The frame of a vacuum gripper has two long rails, 40 mm high, with inner faces 224 mm apart. Two cross members hold them parallel. Design one part for both places.

A flat plate lies on top of the whole frame, level with the long rails. It is fixed to each cross member by two M8 screws from above, 78 mm either side of the middle. The front member also gets a 40 × 40 angle bracket at each end, on its outer side. The bracket's M8 screw sits at mid-height, 20 mm from the long rail.

When the arm stops hard, the members see up to about 740 N along their length. Customers move things about, so positions should stay adjustable. The hall is dry and dusty. With two in each gripper we need 400 a year.

Adjustable fixings on the top and on one side point to slotted profile: the M8 nuts slide to wherever plate and brackets need them, and nothing has to be drilled.

The section is 40 × 40 mm, so its top is level with the long rails and the plate lies flat. It has an 8 mm slot in all four faces. The same piece therefore fits front and rear, whichever way round it is put in.

The length is 224 mm, sawn square, because the end faces set the distance between the long rails. About 900 mm² of 6063-T6 carries 740 N at less than 1 MPa, so strength decides nothing here. The fixings and the common height do.

Sawing to length and painting are the only steps.

The part in build123d (millimetres):

```python
"""Cross rail."""

import math
from build123d import *

def polar(r, angle, about=(0, 0)):
    return about[0] + r * math.cos(math.radians(angle)), about[1] + r * math.sin(math.radians(angle))


def four(a, b, about=(0, 0)):
    return [(about[0] + i * a, about[1] + j * b) for i, j in ((1, 1), (-1, 1), (-1, -1), (1, -1))]


def oblong(a0, a1, b0, b1, r=0):
    return [(a0, b0, r), (a1, b0, r), (a1, b1, r), (a0, b1, r)]


RAIL = 40
RAIL_Y = 132
ORIGIN = ((0, 0),)


def spot(axis, at, h):
    """The point that lies at h along an axis; at is (y, z), (x, z) or (x, y)."""
    return Vector({"x": (h, *at), "y": (at[0], h, at[1]), "z": (*at, h)}[axis])


def level(axis, h):
    return {"x": Plane.YZ.offset(h), "y": Plane.XZ.offset(-h), "z": Plane.XY.offset(h)}[axis]


def outline(corners, inset=0):
    """A closed line through corners (a, b, radius), moved inward by inset."""
    points = [Vector(c[:2]) for c in corners]
    hand = math.copysign(1, sum(p.cross(q).Z for p, q in zip(points, points[1:] + points[:1])))
    turns = []
    for k, corner in enumerate(corners):
        u, v = (points[k] - points[k - 1]).normalized(), (points[(k + 1) % len(points)] - points[k]).normalized()
        angle = math.atan2(u.cross(v).Z, u.dot(v)) * hand
        inward = Vector(0, 0, hand).cross((u + v).normalized())
        tip = points[k] + inward * (inset / math.cos(angle / 2))
        r = max(corner[2] - math.copysign(1, angle) * inset, 0.5) if len(corner) > 2 and corner[2] else 0
        leg = r * abs(math.tan(angle / 2))
        turns.append((tip - u * leg, tip + inward * math.copysign(r / math.cos(angle / 2) - r, angle), tip + v * leg, r))
    edges = []
    for k, (a, m, b, r) in enumerate(turns):
        edges += [Edge.make_line(turns[k - 1][2], a)] + ([Edge.make_three_point_arc(a, m, b)] if r else [])
    return Wire(edges)


def prism(corners, h0, h1, axis="z", mode=Mode.ADD):
    extrude(level(axis, h0) * Face(outline(corners)), abs(h1 - h0), dir=spot(axis, (0, 0), h1 - h0).normalized(), mode=mode)


def turned(profile, axis="z", at=ORIGIN, mode=Mode.ADD):
    """A profile of (radius, h, corner radius) revolved at each place."""
    solid = Solid.revolve(Plane.XZ * Face(outline(profile)), 360, Axis.Z)
    across = {"x": (0, 0.28, 0.96), "y": (0.96, 0, 0.28), "z": (0.96, 0.28, 0)}[axis]
    add([Plane(spot(axis, p, 0), across, spot(axis, (0, 0), 1)) * solid for p in at], mode=mode)


def disc(d, h0, h1, axis="z", at=ORIGIN, mode=Mode.ADD):
    turned(oblong(0, d / 2, h0, h1), axis, at, mode)


def hole(d, h0, h1, axis="z", at=ORIGIN):
    disc(d, h0, h1, axis, at, Mode.SUBTRACT)


def milled(corners, h0, h1, axis="z"):
    prism(corners, h0, h1, axis, Mode.SUBTRACT)


def shifted(points, about):
    return [(about[0] + p[0], about[1] + p[1], *p[2:]) for p in points]


def swung(points, angle, about=(0, 0)):
    return [(*polar(p[1], angle + 90, polar(p[0], angle, about)), *p[2:]) for p in points]


T_SLOT = [(1, -4.1), (1, 4.1), (-4, 4.1), (-4, 9), (-7, 9), (-12.5, 4.5), (-12.5, -4.5), (-7, -9), (-4, -9), (-4, -4.1)]  # slot 8, open to +x
length = 2 * RAIL_Y - RAIL

with BuildPart() as p:
    prism([(*q, 4) for q in four(RAIL / 2, RAIL / 2)], 0, length)
    for angle in range(0, 360, 90):
        milled(swung(shifted(T_SLOT, (RAIL / 2, 0)), angle), 0, length)
    hole(6.8, 0, length)

result = p.part
```
